The piston of a repeat dispenser is driven down in steps of exactly 1 mm by a pawl, through this rack. Heights are from its lower end.

- Pawl: 3 mm wide; its tip reaches 0.45 mm past the rack's rear face and pushes down with up to 50 N. It springs back upward and must ride out over the rack without lifting it.
- 49 steps, the highest pushed at 72 mm. Above that no more than 1 mm of rack may remain, because the pawl must find it missing when the syringe is empty.
- Front face: runs on two lands, 10.8 mm apart between centres, which widen upward from 0.6 to 1.8 mm. Shelf opening 12.3 mm wide.
- Piston holder: one 2.2 mm screw from the front, at 3.2 mm.
- Finger slider's block: two M2 screws from the front, 4.6 mm apart, at 66.4 mm, reaching 2.4 mm in.
- Mean pitch within 0.2 %.
- 10,000 a year.

Pitch accuracy and a hard edge settle this part. I saw it from 12 by 3 mm bar of 420 stainless, drill and tap it, harden it, and grind the teeth last, so that hardening cannot spoil the pitch. The teeth run right across the bar, so the wheel passes straight through.

Each tooth has a level upper face, 0.5 mm deep. The pawl's push of 50 N on 3 by 0.45 mm is 37 MPa; on the step at 66 mm, where the M2 holes take 0.12 mm off each side of the pawl's track, it is 40 MPa. Above each face the notch slopes out at 30° to the rack's surface, and this ramp lets the returning pawl ride out.

The top tooth is an open step, and the bar ends 1 mm above it, at 73 mm. With the rack down, the pawl then finds nothing to push.

At 12 mm wide the bar bears on both lands and has 0.15 mm a side in the shelf. The M2 screws end 0.6 mm from the rear face, just short of the tooth roots.

The model, in CadQuery:

```python
"""Rack."""

from math import radians, tan
import cadquery as cq

PITCH = 1
TEETH = 49
SLIDER_SLOT = (91, 156)
RACK_WIDTH = 12
RACK_THICK = 3
RACK_Z = 30
RACK_LENGTH = 73
TOP_TOOTH_Z, TOOTH_DEPTH, TOOTH_ANGLE, RACK_SCREW_Z, RACK_HOLE_D = 102, 0.5, 60, 33.2, 2.4
LOOP_THICK = 1.2
BLOCK_HEIGHT = 8.4
BLOCK_SCREW_D = 2
BLOCK_SCREW_Y = 2.3


def lean(length, angle):
    return length * tan(radians(angle))


BLOCK_Z = SLIDER_SLOT[0] + LOOP_THICK + BLOCK_HEIGHT / 2

top = TOP_TOOTH_Z - RACK_Z
profile = [  # its top tooth is a square step at its end
    (0, 0),
    (RACK_THICK, 0),
    (RACK_THICK, RACK_LENGTH),
    (TOOTH_DEPTH, RACK_LENGTH),
    (TOOTH_DEPTH, top),
    (0, top),
]
for k in range(1, TEETH):
    z = top - k * PITCH
    profile += [(0, z + lean(TOOTH_DEPTH, TOOTH_ANGLE)), (TOOTH_DEPTH, z), (0, z)]

rack = cq.Workplane("XZ").polyline(profile).close().extrude(RACK_WIDTH / 2, both=True)

screw_hole = (
    cq.Workplane("YZ")
    .center(0, RACK_SCREW_Z - RACK_Z)
    .circle(RACK_HOLE_D / 2)
    .extrude(RACK_THICK)
)
block_holes = (
    cq.Workplane("YZ")
    .pushPoints([(y, BLOCK_Z - RACK_Z) for y in (BLOCK_SCREW_Y, -BLOCK_SCREW_Y)])  # M2; each cuts 0.2 mm into the side of the pawl's track
    .circle(BLOCK_SCREW_D / 2)
    .extrude(RACK_THICK)
)

result = rack.cut(screw_hole).cut(block_holes)
```
